One roof must cover both the open cab and the load body of a wooden display truck. Heights are from the wall tops, lengths from the windscreen's front. The windscreen is 6 mm thick and 85 mm wide. The cab sides run back from it, 52 mm apart inside and 64 mm outside, with door openings that end at 57 mm. The body's side walls run from 71 to 183 mm, 88 mm apart inside and 96 mm outside; its end walls leave 79 to 175 mm free. Two rack rails, 4 mm thick and 84 mm apart inside, run from 63 to 183 mm with their lower edges 3 mm up. A hand rests on the roof with 30 N, and a knock of 50 N may hit a rail's top. Indoors; 500 a year.

I rout the roof from one plywood board, 98 x 189 mm, so it ties cab and body together and won't cup. It overhangs the windscreen by 6 mm and the body by 1 mm a side. The top is arched, 4 mm thick at the edges and 8 mm at the crown.

Two fields stand 2 mm proud of the flat underside and drop between the walls with 0.4 mm to spare, so the roof locates itself while the glue sets.

The rails sit in grooves 4.5 mm wide and 1.4 to 2.1 mm deep, which brace them against knocks. The grooves are open at the tail and end round just ahead of the rails, as the cutter leaves them.

Over the cab the edge overhangs 17 mm. The hand gives 510 Nmm there, about 2 MPa over a 40 mm strip.

CAD program (OpenSCAD, mm):

```openscad
// Roof. One arched board over cab and body. The origin is at the eaves (the wall tops), 71 mm ahead of the windscreen's front.

$fn = 96;

LENGTH = 254;
PANEL = 4;
BOARD = 6;
HOUSED = 2; // how far the fields stand proud, and the cab field's gap behind the windscreen
// room for a sheet at its thickest (EN 315), and for a film of glue
FIT = 0.4;
GLUE = 0.1;
CHASSIS_W = 52; // between the cab sides
SCREEN_Y = 71;
DOOR_Y = 128;
BODY_Y = 142;
BODY_W = 96;
BODY_L = LENGTH - BODY_Y;
REAR_AXLE_Y = BODY_Y + BODY_L / 2;
END_SETBACK = 4; // the ends stand this far inside the sides
FLOOR_L = BODY_L - 2 * (END_SETBACK + PANEL);
ROOF_Y = 65;
ROOF_W = 98;
ROOF_EDGE = 4;
ROOF_CROWN = 8;
ROOF_L = LENGTH - ROOF_Y;
// width, front, back
CAB_FIELD = [CHASSIS_W - 2 * FIT, SCREEN_Y + BOARD + HOUSED, DOOR_Y];
BODY_FIELD = [BODY_W - 2 * (PANEL + FIT), REAR_AXLE_Y - FLOOR_L / 2 + FIT, REAR_AXLE_Y + FLOOR_L / 2 - FIT];
RACK_Y = 134;
RACK_W = 92;
RACK_INSIDE = RACK_W - 2 * PANEL;
RAIL_SEAT = 3; // floor of the side rails' grooves above the eaves
// these grooves end round, just ahead of the rails
GROOVE_R = 1.6;
GROOVE_LEAD = 1.2;
SIDES = [-1, 1];

ARC_STEPS = 48;
eps = 0.01;

// Spacing and width of the grooves for two sheets whose inner faces are set this far apart.
function groove_pair(inside, sheet) = [inside + sheet + FIT - GLUE, sheet + FIT + GLUE];

module roof_profile() {
    rise = ROOF_CROWN - ROOF_EDGE;
    r = (pow(ROOF_W / 2, 2) + pow(rise, 2)) / (2 * rise);
    half = asin(ROOF_W / 2 / r);
    polygon(concat(
        [[-ROOF_W / 2, 0], [ROOF_W / 2, 0]],
        [for (i = [0 : ARC_STEPS])
            let (a = half * (1 - 2 * i / ARC_STEPS))
            [r * sin(a), ROOF_CROWN - r + r * cos(a)]]
    ));
}

module board() {
    translate([0, ROOF_Y + ROOF_L, 0])
        rotate([90, 0, 0])
            linear_extrude(height = ROOF_L)
                roof_profile();
}

module field(width, front, back) {
    translate([-width / 2, front, -HOUSED])
        cube([width, back - front, HOUSED + eps]);
}

module groove(width) {
    linear_extrude(height = ROOF_CROWN)
        offset(r = GROOVE_R)
            offset(delta = -GROOVE_R)
                translate([-width / 2, 0])
                    square([width, ROOF_L]);
}

module roof() {
    rails = groove_pair(RACK_INSIDE, PANEL);
    difference() {
        union() {
            board();
            for (f = [CAB_FIELD, BODY_FIELD])
                field(f[0], f[1], f[2]);
        }
        // grooves for the side rails, open at the tail
        for (s = SIDES)
            translate([s * rails[0] / 2, RACK_Y - GROOVE_LEAD, RAIL_SEAT])
                groove(rails[1]);
    }
}

roof();
```
